Design the left ear of a toy bulldog: a short, glossy flap that stands on one corner and slopes outward toward it, for children of three and up. The head offers a socket 9.2 mm in bore with a flat 3.7 mm below its axis; the axis runs straight out sideways, the socket's floor lies 26 mm from the head's centre plane and is 1.8 mm thick, its mouth lies about 34 mm from that plane in a face that slopes outward toward its foot, and a 2.6 x 10 mm thread-forming screw comes through it from inside. A child may pull the ear outward with 70 N for 10 s or try to twist it, and 100,000 of this hand are made a year.

Pull and twist both end at the root, so that comes first. A 9 mm stalk fits the socket. It is fluted: five ribs stand round a boss for the screw, one under the web, one on each side and one at each corner of the flat, which keeps the ear from turning. The screw passes the 1.8 mm floor and leaves about 6 mm of full thread in the stalk: 70/(π x 2.6 x 6.1) = 1.4 MPa, which ABS holds easily.

The ear is moulded in ABS and drawn along the stalk, so the screw's pilot hole is cored in the same direction. A polished cavity gives the gloss without paint.

A solid flap would sink on its visible face. It is therefore a skin, hollow toward the head, about 3 mm thick over the stalk and 2.2 mm near its top. A web about 1.2 mm thick rises from the stalk and carries the flap.

The face also sinks where anything thicker than 60% of the skin runs into its back. A solid 9 mm stalk and a 4 mm web behind a 2.4 mm skin would pass that limit, 1.4 mm, by 7.6 and 2.6 mm. The thicker skin raises it to 0.6 x 3 = 1.8 mm over the stalk. Near the top, where only the 1.2 mm web meets the skin, it is 0.6 x 2.2 = 1.3 mm. The flutes run the whole length of the stalk, so that the mould can draw them, and leave ribs 1.7 mm thick at the skin. The boss is 4.8 mm across at its mouth and 5.2 mm at the skin. The pilot hole runs on to the skin's back and is 1.7 mm wide there, which leaves the boss a wall of (5.2 - 1.7)/2 = 1.75 mm. The fluted stalk has a section modulus of about 28 mm³, so 70 N pulling 10 mm below its axis gives 70 x 10/28 = 25 MPa, which ABS bears for 10 s.

The part in CadQuery (millimetres):

```python
"""Left ear, drawn where it sits on the toy: x runs outward from the head's centre plane, the nose points to -Y and Z is up. The stalk's axis lies at y = -45.5, z = 128.5."""

import math
import cadquery as cq

DRAFT, BOSS_DRAFT = 0.6, 0.9  # degrees, on ribs and in bores, and round bosses
SKIN_DRAFT = 2  # degrees, on the sculpted outside
EAR_AT, EAR_TURN, EAR_RADII, EAR_FULL = (42.8, -45, 127.9), (7, -27, 45), (4.6, 12, 12), 3.8
EAR_LOBE = (2, (45.6, -49.5, 123.3), (4.6, 9.6, 9.6), 2.2)  # blend, centre, radii, fullness
EAR_STALK, EAR_STALK_D, EAR_FLAT, EAR_ROOT = (-45.5, 128.5), 9, 3.6, 26
EAR_FOLD = [(30.5, 0.5, 4.2), (46, 0.67, 22.8)]  # the web: x, half its thickness, its height
EAR_SKIN_T, EAR_BOSS_D, EAR_RIB = 3.2, 4.8, 1.3  # the skin; the stalk's boss and ribs at its root, thin enough where they meet the skin not to sink its face
BIG_PILOT = 2.05
X = cq.Vector(1, 0, 0)


def tan(degrees):
    return math.tan(math.radians(degrees))


def distance_to(frame, centre, radii, n):
    """How far a point lies outside a mass."""
    cx, cy, cz = centre
    axes = [(*(way * (1 / r)).toTuple(), r) for way, r in zip((frame.xDir, frame.yDir, frame.zDir), radii)]

    def mass(x, y, z):
        total = slope = 1e-12
        for a, b, c, r in axes:
            u = abs(a * (x - cx) + b * (y - cy) + c * (z - cz))
            m = u ** (n - 1)
            total, slope = total + m * u, slope + (m / r) ** 2
        return (total - total ** (1 - 1 / n)) / slope ** 0.5 - 1e-3
    return mass


def clay(frame, *masses):
    """A form, as the distance from its surface: masses blend into it, in the order given."""
    steps = [(distance_to(frame, centre, radii, full), blend) for blend, centre, radii, full in masses]

    def form(x, y, z):
        d = 1e3
        for measure, blend in steps:
            b = measure(x, y, z)
            gap = blend - abs(d - b)
            d = min(d, b) - (gap * gap / (4 * blend) if gap > 0 else 0)
        return d
    return form


def reach(form, start, way, grow=0.0, guess=1.0):
    """How far it is from start, along way, to the surface of the form."""
    (x, y, z), (a, b, c), inside, outside, r, step = start, way, None, None, guess, 0
    for _ in range(60):
        d = form(x + a * r, y + b * r, z + c * r) - grow
        if abs(d) < 0.0003:
            break
        inside, outside = ((r, d), outside) if d < 0 else (inside, (r, d))
        if inside and outside:
            r = inside[0] + (outside[0] - inside[0]) * min(max(inside[1] / (inside[1] - outside[1]), 0.03), 0.97)
        else:
            step = min(max(1.2 * abs(d), 2 * step), 3)
            r = max(r - math.copysign(step, d), r / 2)
    return r


def bspline(poles):
    """A uniform cubic B-spline with these poles, clamped at both ends: a spline through its knots."""
    knots = [(a + b * 4 + c) * (1 / 6) for a, b, c in zip(poles[1:], poles[2:], poles[3:-1])]
    knots[0] += (poles[1] - poles[2]) * (1 / 12)
    knots[-1] += (poles[-2] - poles[-3]) * (1 / 12)
    knots = [poles[0], *knots, poles[-1]]
    tangents = [(poles[1] - poles[0]) * 3, (poles[-1] - poles[-2]) * 3]
    return cq.Edge.makeSpline(knots, tangents=tangents, parameters=[float(i) for i in range(len(knots))], scale=False)


def skin(form, spine, across, pull, grid, grow=0.0, skirt=3.0):
    """Lofts the half of a form that faces the pull, through sections along its straight spine. Each section is drafted, and runs on past the spine as a skirt.
    grid: sections, points in each, and how much the sections crowd to the middle. grow moves the surface outward; a negative one gives the room inside."""
    low, high_end = spine
    across, pull = across.normalized(), pull.normalized()
    along = across.cross(pull).normalized()
    along = along * math.copysign(1, along.dot(high_end - low))
    way = (high_end - low).normalized()
    low = low - way * reach(form, low.toTuple(), (way * -1).toTuple(), grow)
    high_end = high_end + way * reach(form, high_end.toTuple(), way.toTuple(), grow)
    count, points, crowd = grid
    wires, radii = [], [0] * points
    first = math.acos(1 - 0.24 / (high_end - low).dot(along))
    ways = list(zip(across.toTuple(), pull.toTuple()))
    for i in range(count):
        turn = math.pi * i / (count - 1)
        s = -math.cos(first + (1 - 2 * first / math.pi) * (turn + crowd * math.sin(2 * turn)))
        centre = low + (high_end - low) * ((s + 1) / 2)
        start, section = centre.toTuple(), []
        right, high, left = (reach(form, start, way.toTuple(), grow) for way in (across, pull, across * -1))
        for j in range(points):
            t = math.pi * j / (points - 1)
            v, w = math.cos(t) * (right if 2 * j < points else left), math.sin(t) * high
            v, w = v / math.hypot(v, w), w / math.hypot(v, w)
            radii[j] = reach(form, start, [v * p + w * q for p, q in ways], grow, radii[j] if i > 3 else radii[j - 1] if j else right)
            section.append([v * radii[j], w * radii[j]])
        section = [[0, -skirt], [0, -skirt / 3], *section, [0, -skirt / 3], [0, -skirt]]
        for side, run in ((1, section[len(section) // 2::-1]), (-1, section[len(section) // 2:])):
            for upper, lower in zip(run, run[1:]):
                lower[0] = side * max(side * lower[0], side * upper[0] + tan(SKIN_DRAFT) * abs(upper[1] - lower[1]))
        poles = [centre + across * v + (pull - along * (s * tan(BOSS_DRAFT))) * w for v, w in section]
        wires.append(cq.Wire.assembleEdges([bspline(poles), cq.Edge.makeLine(poles[-1], poles[0])]))
    return cq.Workplane(obj=cq.Solid.makeLoft(wires))


def post(at, d, tip, root, draft=BOSS_DRAFT):
    """A boss or a core pin along x: d across at its tip, and wider toward its root by the draft."""
    r = d / 2
    return (
        cq.Workplane("XY", origin=(0, *at))
        .polyline([(tip, 0), (tip, r), (root, r + tan(draft) * abs(root - tip)), (root, 0)])
        .close()
        .revolve(360, (0, 0), (1, 0))
    )


def box(x, y0, y1, z0, z1):
    """A rectangular wire across the x axis."""
    return cq.Wire.makePolygon([(x, y0, z0), (x, y1, z0), (x, y1, z1), (x, y0, z1)], close=True)


def rib(y0, y1, z0, z1, tip, root=60):
    """A rib that stands on a side wall: its outline at the tip, thicker toward the wall by the draft."""
    g = tan(DRAFT) * (root - tip)
    return cq.Solid.makeLoft([box(tip, y0, y1, z0, z1), box(root, y0 - g, y1 + g, z0 - g, z1 + g)], True)


COARSE = (36, 41, 0.1)


def ear_stalk(end=44):
    """Round, with a flat underneath that keeps the ear from turning."""
    y, z = EAR_STALK
    return post(EAR_STALK, EAR_STALK_D, EAR_ROOT, end).intersect(
        cq.Workplane(obj=rib(y - 9, y + 9, z - EAR_FLAT, z + 9, 20))
    )


def ear_frame():
    """The flap's plane: swung toward the nose, leaning out at its tip, and standing on a corner."""
    swing, lean, spin = EAR_TURN
    return cq.Plane(
        cq.Location(EAR_AT)
        * cq.Location((0, 0, 0), (0, 0, 1), -swing)
        * cq.Location((0, 0, 0), (0, 1, 0), lean)
        * cq.Location((0, 0, 0), (1, 0, 0), spin)
    )


def ear_skin(grow=0.0):
    frame = ear_frame()
    form = clay(frame, (1, EAR_AT, EAR_RADII, EAR_FULL), EAR_LOBE)
    corner = (frame.yDir + frame.zDir).normalized()
    return skin(form, [frame.origin - corner, frame.origin + corner], frame.yDir - frame.zDir, X, COARSE, grow, 1.2 - grow)


def make_left_ear():
    y, z = EAR_STALK
    fold = cq.Solid.makeLoft([box(x, y - w, y + w, z, z + h) for x, w, h in EAR_FOLD], True)
    ear = post(EAR_STALK, EAR_BOSS_D, EAR_ROOT - 1, 51, DRAFT)
    # five ribs round the boss: the first under the web, the third and fourth at the corners of the flat
    one_rib = cq.Workplane(obj=rib(-EAR_RIB / 2, EAR_RIB / 2, 1.8, 9, EAR_ROOT - 1))
    for k in range(5):
        ear = ear.union(one_rib.rotate((0, 0, 0), (1, 0, 0), 72 * k).translate((0, y, z)))
    behind = cq.Workplane(ear_frame()).center(-20.2, 0).box(39.6, 80, 80)
    return (
        ear.intersect(ear_stalk(50))
        .union(cq.Workplane(obj=fold))
        .intersect(ear_skin(-1.2).union(behind))
        .union(ear_skin().cut(ear_skin(-EAR_SKIN_T)))
        .cut(post(EAR_STALK, BIG_PILOT, EAR_ROOT, 44.5, -DRAFT))  # on to the skin's back
    )


result = make_left_ear()
```
